Behind the front baths of a slide stainer lies a basin that collects wash water. Two rows of twelve baths stand in it, and each row needs a support that locates the baths for a robot and lifts out by hand for cleaning, with at most 25 N.

The basin is 863 x 293 mm inside, with a 1.5 mm radius at the foot of its walls. The row centrelines are 146 mm apart, placed evenly. Measured from the basin's middle, the baths stand at 66.5 mm pitch, six to each side. Each has a foot 42 x 112 mm, 4 mm deep, below a shoulder that must sit 27 mm above the basin's floor. A full bath weighs 7.5 N.

Water must reach the drain, which opens in the floor under the rear row, 344 mm left of the middle. A level sensor enters through the right end wall on the front row's centreline. It reaches 11 mm in and up to 23 mm above the floor. Under the middle of each of the five right-hand baths of the rear row, a water spigot 12 mm across rises 30 mm from the floor. Its hexagon, 20 mm across, ends 7.5 mm above the floor.

Water, ethanol, xylene and stains get on it. One design serves both rows: 400 a year.

Each row gets a long inverted channel: one sheet of 2 mm stainless 316, laser-cut, with its two long edges bent down. It stands on those edges, 27 mm high, so it needs no feet or welds.

The top has twelve windows of 43.2 x 113.2 mm, with 0.6 mm of play a side round the baths' feet. The water spigots pass up through the windows with 15.6 mm to spare a side. The bars between them are 23.3 mm wide and each carries about one bath. Even with that load in mid-span, 7.5 x 140 / 4 over 23.3 x 2² / 6 gives 17 MPa.

The stand weighs about 1.7 kg, so it lifts with 16 N. Sheet of 3 mm would bring it to about the 25 N limit.

At 860 x 144 mm it just fits between the bends in the basin, with no play lengthwise, and two fit side by side with 2 mm between them. In a basin 1 mm too short, the ends would ride up the bends by only 0.1 mm. The long edges would dam the water, so each has five arched notches, 20 mm wide and 14 mm high, one of them level with the drain. The ends are open, and the level sensor fits under the top.

CAD program (FreeCAD, mm):

```python
"""Row stand. Locates a row of twelve tanks, and lifts out of the basin for cleaning.

The origin lies on the row's centreline at the middle of the basin's length, 86 mm below the basin's floor.
"""

import math

import FreeCAD as App
import Part
from FreeCAD import Vector

X, Y, Z = Vector(1, 0, 0), Vector(0, 1, 0), Vector(0, 0, 1)
SIDES = (-1, 1)
STEEL = 2
THIN = 1.5
PITCH = 66.5
COLUMNS = [-402 + k * PITCH for k in range(12)]
DECK_Z = 113
DECK_X = (COLUMNS[0] + COLUMNS[-1]) / 2
WELL_W = 42
WELL_L = 112
WELL_PLAY = 1.2
GRID_T = 5
BASIN_HALF = 433
BASIN_Z = 84.5
STAND_HALF, STAND_Y, STAND_NOTCHES = BASIN_HALF - 3, 72, (-345, -150, 0, 150, 345)


def block(x, y, z):
    return Part.makeBox(x[1] - x[0], y[1] - y[0], z[1] - z[0], Vector(x[0], y[0], z[0]))


def about(middle, size):
    return middle - size / 2, middle + size / 2


def flange(corner, along, back, out, long, t=STEEL, r=None):
    """A square bend and its leg. The outer corner runs from corner by along; the sheet lies toward back, the leg stands long toward out."""
    r = r or t

    def at(u, v):
        return corner + back * u + out * v

    c = r + t
    outer = c - c * math.sqrt(0.5)
    inner = c - r * math.sqrt(0.5)
    section = Part.Wire([
        Part.Arc(at(0, c), at(outer, outer), at(c, 0)).toShape(),
        Part.LineSegment(at(c, 0), at(c, t)).toShape(),
        Part.Arc(at(c, t), at(inner, inner), at(t, c)).toShape(),
        Part.LineSegment(at(t, c), at(t, long)).toShape(),
        Part.LineSegment(at(t, long), at(0, long)).toShape(),
        Part.LineSegment(at(0, long), at(0, c)).toShape(),
    ])
    return Part.Face(section).extrude(along)


def slots(points, along, way, w, length, depth):
    a = along * ((length - w) / 2)
    b = along.cross(way) * (w / 2)
    tip = along * (length / 2)
    cutters = []
    for p in points:
        outline = Part.Wire([
            Part.LineSegment(p - a + b, p + a + b).toShape(),
            Part.Arc(p + a + b, p + tip, p + a - b).toShape(),
            Part.LineSegment(p + a - b, p - a - b).toShape(),
            Part.Arc(p - a - b, p - tip, p - a + b).toShape(),
        ])
        cutters.append(Part.Face(outline).extrude(way * depth))
    return cutters


def windows(columns, y, size=(WELL_W, WELL_L), r=4):
    cutters = []
    for x in columns:
        well = block(about(x, size[0] + WELL_PLAY), about(y, size[1] + WELL_PLAY), (DECK_Z - GRID_T, DECK_Z))
        upright = [e for e in well.Edges if abs(e.Length - GRID_T) < 1e-6]
        cutters.append(well.makeFillet(r, upright))
    return cutters


floor = BASIN_Z + THIN
deck = block(about(0, 2 * STAND_HALF), about(0, 2 * STAND_Y - 4 * STEEL), (DECK_Z - STEEL, DECK_Z))
flanges = [
    flange(Vector(-STAND_HALF, s * STAND_Y, DECK_Z), X * (2 * STAND_HALF), Y * -s, Z * -1, DECK_Z - floor)
    for s in SIDES
]
stand = deck.multiFuse(flanges).removeSplitter()
stand = stand.cut(slots([Vector(x, -STAND_Y, floor) for x in STAND_NOTCHES], Z, Y, 20, 28, 2 * STAND_Y))
stand = stand.cut(windows([c - DECK_X for c in COLUMNS], 0))

result = stand
Part.show(result)
```
